Each hinge disc on a knee exerciser has an open recess with a nut, a pin's end or an angle sensor in it. A cap must close the recess, look tidy next to the patient's knee, and come off for repairs without damage.
- Disc: 36 mm outside, recess 31 mm across.
- A groove in the recess wall, 31.8 mm across, lies 3.6 to 5.1 mm below the disc's face.
- The sensor stands 3.5 mm above the face, out to a radius of 9 mm.
- In the sensor's disc a 3.4 mm lead comes in through the recess wall, its middle 4.2 mm below the face. Two limit switches, their tops 3.5 mm below the face, each reach out to a radius of 15.1 mm at a corner about 63° to either side of the lead.
- No screws or sharp edges toward the patient; wiped with disinfectant.
- The same cap fits all four discs, which makes 1,200 a year.

Snap tabs need a springy plastic, and 1,200 a year justify a small injection mould, so the cap is acetal. Two slides in the mould form the beads.

The dome is 35 mm across and 7 mm high, with a 1.6 mm wall at its crown. Over the sensor's edge 3.9 mm of room remain for its 3.5 mm.

Four tabs, 5 mm wide and 0.9 mm thick, reach into the recess. Each bead must give way by 0.3 mm to pass the 31 mm bore. With the bead 4 mm below the face, the strain is about 1.5 × 0.9 × 0.3 / 4² = 2.5%. A full ring couldn't bend inward like that.

The beads' backs slope at 40°, so the cap holds but still lets go when levered. A notch in the rim, 6 mm wide and 0.7 mm high, takes the screwdriver. The tabs stand at 45° to it, so the sensor's disc gets its cap with the notch over the lead: the tabs then miss both lead and switches.

The part in FreeCAD (millimetres):

```python
"""Knee cap. Its skirt is cut down to four spring tabs."""

from math import asin, cos, radians, sin, tan

import FreeCAD as App
import Part
from FreeCAD import Vector

DISC_TOP = 14
DISC_RECESS_D = 31
CAP_GROOVE_D, CAP_GROOVE = 31.8, (8.9, 10.4)
CAP_D, CAP_HEIGHT, CAP_WALL = 35, 7, 1.6
TAB_COUNT, TAB_W, TAB_T, TAB_LENGTH, TAB_BACK_ANGLE, TAB_LEAD_ANGLE = 4, 5, 0.9, 5.5, 40, 25
PRY_NOTCH = (2, 6, 0.7)  # on the underside


def domed(points):
    """Revolves an XZ profile, closed by an arc that is level at the axis."""
    points = [Vector(x, 0, z) for x, z in points]
    top, rim = points[0], points[-1]
    drop = top.z - rim.z
    radius = (rim.x**2 + drop**2) / (2 * drop)
    half = asin(rim.x / radius) / 2
    middle = Vector(radius * sin(half), 0, top.z - radius + radius * cos(half))
    arc = Part.Arc(rim, middle, top).toShape()
    profile = Part.Wire(Part.makePolygon(points).Edges + [arc])
    return Part.Face(profile).revolve(Vector(0, 0, 0), Vector(0, 0, 1), 360)


def cap_body(hollow):
    """z = 0 lies on the disc's face; the bead snaps into its groove."""
    r, skirt, bead, catch = CAP_D / 2, DISC_RECESS_D / 2 - 0.1, CAP_GROOVE_D / 2 - 0.1, CAP_GROOVE[1] - DISC_TOP + 0.05
    inside, crest, lead = skirt - TAB_T, catch - (bead - skirt) / tan(radians(TAB_BACK_ANGLE)), 1.2
    if hollow:
        return domed([(0, CAP_HEIGHT - CAP_WALL), (0, -TAB_LENGTH), (inside + 0.1, -TAB_LENGTH), (inside, 1.3)])
    body = domed([
        (0, CAP_HEIGHT),
        (0, -TAB_LENGTH),
        (bead - lead * tan(radians(TAB_LEAD_ANGLE)), -TAB_LENGTH),
        (bead, lead - TAB_LENGTH),
        (bead, crest),
        (skirt, catch),
        (skirt, 0),
        (r, 0),
        (r - 0.05, 1.2),
    ])
    return body.cut(Part.makeBox(*PRY_NOTCH, Vector(r - PRY_NOTCH[0], -PRY_NOTCH[1] / 2, 0)))


outside, inside = cap_body(False), cap_body(True)
cap = outside.cut(inside)

tab = Part.makeBox(6, TAB_W, TAB_LENGTH, Vector(DISC_RECESS_D / 2 - 3, -TAB_W / 2, -TAB_LENGTH))
tabs = [
    tab.rotated(Vector(0, 0, 0), Vector(0, 0, 1), 180 / TAB_COUNT + i * 360 / TAB_COUNT)
    for i in range(TAB_COUNT)
]
gaps = Part.makeCylinder(CAP_D / 2, TAB_LENGTH, Vector(0, 0, -TAB_LENGTH)).cut(tabs)

result = cap.cut(gaps).removeSplitter()
Part.show(result)
```
